When a vehicle brakes, a 300 kg roll slides along its axis and pushes with 450 N on whatever meets the end of its core, a tube of 76 mm bore and 95 mm outside. The stop sits between the cradle's upright plate and a 124 mm wide seat that carries the core, and shares the seat's two M8 screws, 35 mm either side of the axis and 96 mm below it. Station pegs need the bore free. The core stands at least 35 mm out of the roll, and covers on the plate reach 52 mm toward the roll, whose end must stay 20 mm clear of them. Plan for 40 a year.

Depth comes first. The roll's end must stay 72 from the plate and the core gives 35 of that, so the stop needs at least 37. I make it 44, which leaves 27 to the covers.

The face that meets the core has a round notch of radius 41 about the core's axis. The bore's radius is 38 and the core's outside 47.5, so the stop covers the outer 6.5 of the wall and never reaches into the bore. It touches over the lower third of the ring, about 600 mm², and 450 N press on that with 0.75 MPa, gentle enough for a cardboard core.

The block is milled from 6061, as wide as the seat and 94 high. It is mostly a spacer in compression, and aluminium keeps weight off the top of the cradle. Two plain 9 mm holes let the seat's long screws pass through into the plate.

The part in OpenSCAD (millimetres):

```openscad
// Core stop.

$fn = 96;

CLEAR_8 = 9;
VEE = 120;
SEAT_X = 62;
SEAT_LOW = 1104;
SEAT_V = 1156;
SEAT_SCREWS = [[-35, 1124], [35, 1124]];
// it sets the seat 24 proud of the covers, and its lip meets the core's end
CORE_STOP_D = 44;
CORE_STOP_TOP = 1198;
CORE_STOP_R = 41;
CORNER_R = 4;
LINER_T = 8;
CORE_R = 47.5;
CORE_Z = SEAT_V + (LINER_T + CORE_R) / sin(VEE / 2);
eps = 0.01;

SEAT_HOLES = [for (p = SEAT_SCREWS) [p[0], p[1] - SEAT_V]];

// Seen from the roll, y up; the origin is the point of the seat's vee, 64 below the core's axis, and z runs from the plate to the roll.
// The lip covers the lower wall of the core and leaves the bore free.
module core_stop_outline() {
    low = SEAT_LOW - SEAT_V;
    top = CORE_STOP_TOP - SEAT_V;
    spare = 2 * CORNER_R;

    difference() {
        // all four upper corners are rounded
        offset(r = CORNER_R) offset(delta = -CORNER_R)
            difference() {
                translate([-SEAT_X, low - spare])
                    square([2 * SEAT_X, top - low + spare]);
                translate([0, CORE_Z - SEAT_V])
                    circle(r = CORE_STOP_R, $fn = 192);
            }
        // the lower corners stay square
        translate([-SEAT_X - 1, low - spare - 1])
            square([2 * SEAT_X + 2, spare + 1]);
    }
}

module core_stop() {
    difference() {
        linear_extrude(height = CORE_STOP_D)
            core_stop_outline();
        for (p = SEAT_HOLES)
            translate([p[0], p[1], -eps])
                cylinder(d = CLEAR_8, h = CORE_STOP_D + 2 * eps);
    }
}

core_stop();
```
